A levelling link of a robot arm turns on two taper roller bearings at the end of a fixed shaft. The open end of its hub needs closing. Measure from the hub's end face, outward positive, in mm.

- Hub: 172 across, bore 110, four M6 threads on a 140 circle.
- An O-ring of 120 bore and 3 cord lies in a groove in the hub's face.
- The outer bearing ring (110 outside) ends at −10.75 and must not creep outward. Beside its rollers, the cage needs a bore of at least 103.
- A slotted nut, 80 across, and a tab washer with teeth out to 86 sit on the shaft. The shaft's end stands at +10. None of these turn with the hub.
- Fresh grease for both bearings has to enter at this end.
- Dry factory hall; 300 a year.

The shaft's end stands 10 mm proud of the hub, so a flat cover won't do. The cap is a hat, turned from C45, with spigot and bore cut in one chucking so that they run true.

- **Spigot:** 109.88 mm across and 10.75 mm long. It enters the hub's bore and stops the outer ring. Its end is bored to 104 mm to clear the cage.
- **Hat:** bored to 96 mm and 13 mm deep. It clears the washer's teeth by 5 mm all round and the shaft's end by 3 mm.
- **Flange:** 166 mm across and 6 mm thick. It covers the O-ring and takes four countersunk M6 screws, which leave nothing standing out.
- **Grease:** an M6 nipple thread goes through the 7 mm crown, on the axis. Grease fills the hat first and is then pushed on through the bearings.

The part in CadQuery (millimetres):

```python
"""Triangle cap."""

import cadquery as cq

LEAD_IN = 0.8
SLIP = 0.04
CAP_THICK = 6
TRIANGLE_HUB_Y = (133, 218)
TRIANGLE_BEARINGS = (150, 212)
ELBOW_FLANGE = (166, 12)
ELBOW_BOLTS = (140, 4, 45)
CAGE_ROOM = 104  # the bore beside a 30212's rollers: 103 at least
B30212 = (60, 110, 23.75, 22, 19)

start = TRIANGLE_BEARINGS[1] - B30212[2] + B30212[4] - TRIANGLE_HUB_Y[1]
spigot_r = (B30212[1] - 3 * SLIP) / 2
flange_r = ELBOW_FLANGE[0] / 2
hub_r = 112 / 2
cage_r = CAGE_ROOM / 2
bore_r = 96 / 2
top = 20

# Half section (r, z), with a lead-in at each outer corner
outside = [
    (spigot_r - LEAD_IN, start),
    (spigot_r, start + LEAD_IN),
    (spigot_r, 0),
    (flange_r - LEAD_IN, 0),
    (flange_r, LEAD_IN),
    (flange_r, CAP_THICK - LEAD_IN),
    (flange_r - LEAD_IN, CAP_THICK),
    (hub_r, CAP_THICK),
    (hub_r, top - LEAD_IN),
    (hub_r - LEAD_IN, top),
    (0, top),
]
bore = [
    (0, 13),
    (bore_r, 13),
    (bore_r, -4 + LEAD_IN),
    (bore_r + LEAD_IN, -4),
    (cage_r, -4),
    (cage_r, start + LEAD_IN),
    (cage_r + LEAD_IN, start),
]

piece = cq.Workplane("XZ").polyline(outside + bore).close().revolve(360, (0, 0, 0), (0, 1, 0))

# cap screws
piece = (
    piece.copyWorkplane(cq.Workplane("XY", origin=(0, 0, CAP_THICK)))
    .polarArray(ELBOW_BOLTS[0] / 2, ELBOW_BOLTS[2], 360, ELBOW_BOLTS[1])
    .cskHole(1.1 * 6, 2.28 * 6, 90)
)

# grease nipple
piece = piece.copyWorkplane(cq.Workplane("XY", origin=(0, 0, top))).pushPoints([(0, 0)]).hole(6, 8)

result = piece
```
